- One of two short pivots on which a robot's knee turns, one on each side of the shin. 400 a year.
- Measure along the knee axis from the middle of the shin.
- Shin: aluminium head with its side face at 26 and a bore of 17. A drive rod passes through a slot in the middle, so everything within 5.5 must stay free.
- Thigh plate: carries a needle bearing whose inner ring, 17 bore and 22 outside, reaches from 27 to 41. The ring must stay fixed to the shin.
- Between shin and plate lies a thrust washer, 22 x 38 x 0.95, which needs centring.
- At the outer end an M6 screw with a washer of 22 x 2 is available.
- About 4 kN acts across the pivot at the bearing's middle, reversing as the robot walks.

A single shaft through the knee would cross the rod's slot, so each side gets its own stub. I turn it from tempered 42CrMo4 and blacken it.

The inner end is 17.04 in diameter and presses 12 mm deep into the shin, ending at 14, well clear of the slot. Then comes a collar 1 mm wide and 21.2 across. It seats on the shin's face, centres the thrust washer, and gives the bearing's inner ring a shoulder at 27.

The journal is 17.01, a light press in the ring. It ends at 40.7, or 0.3 short of the ring's face, so the end washer clamps the ring and not the pin. The M6 thread is 12 deep, and its core hole ends about at the shin's face. There 4 kN on an 8 mm lever gives about 66 MPa, low enough for a load that reverses at every step.

CAD program (CadQuery, mm):

```python
"""Knee pin. One each side, pressed into the shin; a screw and washer clamp the needle bearing's inner ring against its collar, which centres the thrust washer."""

import math
import cadquery as cq

PITCH = {2.5: 0.45, 3: 0.5, 4: 0.7, 5: 0.8, 6: 1.0}  # ISO 261
LEAD_IN = 0.5
TIGHT = 0.04
SEATED = 0.01
BEARINGS = {"6800": (10, 19, 5, 12.9), "6802": (15, 24, 5, 17.9), "6805": (25, 37, 7, 28.8), "NA4903": (17, 30, 14, 22)}  # bore, outside, width, inner ring

KNEE_INSIDE = 27
KNEE_BEARING = "NA4903"
KNEE_PIN_GRIP = 12
KNEE_BEARING_FACE = KNEE_INSIDE + BEARINGS[KNEE_BEARING][2]
SHIN_HEAD_HALF = 26


def tap(body, d, depth):
    """A blind tapped hole down the axis from the top face, with its deeper pilot hole."""
    pilot_depth = depth + math.ceil(4 * PITCH[d]) / 2 + 0.5
    return (
        body.faces(">Z").workplane(origin=(0, 0, 0)).hole(d, depth)
        .faces(">Z").workplane(origin=(0, 0, 0)).hole(d - PITCH[d], pilot_depth)
    )


bore, _, _, inner = BEARINGS[KNEE_BEARING]
start, end = SHIN_HEAD_HALF - KNEE_PIN_GRIP, KNEE_BEARING_FACE - 0.3
grip_r = (bore + TIGHT) / 2
collar_r = (inner - 0.8) / 2
seat_r = (bore + SEATED) / 2

pin = (
    cq.Workplane("XZ")
    .polyline([
        (0, start),
        (grip_r - LEAD_IN, start),
        (grip_r, start + LEAD_IN),
        (grip_r, SHIN_HEAD_HALF),
        (collar_r, SHIN_HEAD_HALF),
        (collar_r, KNEE_INSIDE),
        (seat_r, KNEE_INSIDE),
        (seat_r, end - LEAD_IN),
        (seat_r - LEAD_IN, end),
        (0, end),
    ])
    .close()
    .revolve(360, (0, 0, 0), (0, 1, 0))
)

result = tap(pin, 6, 12)
```
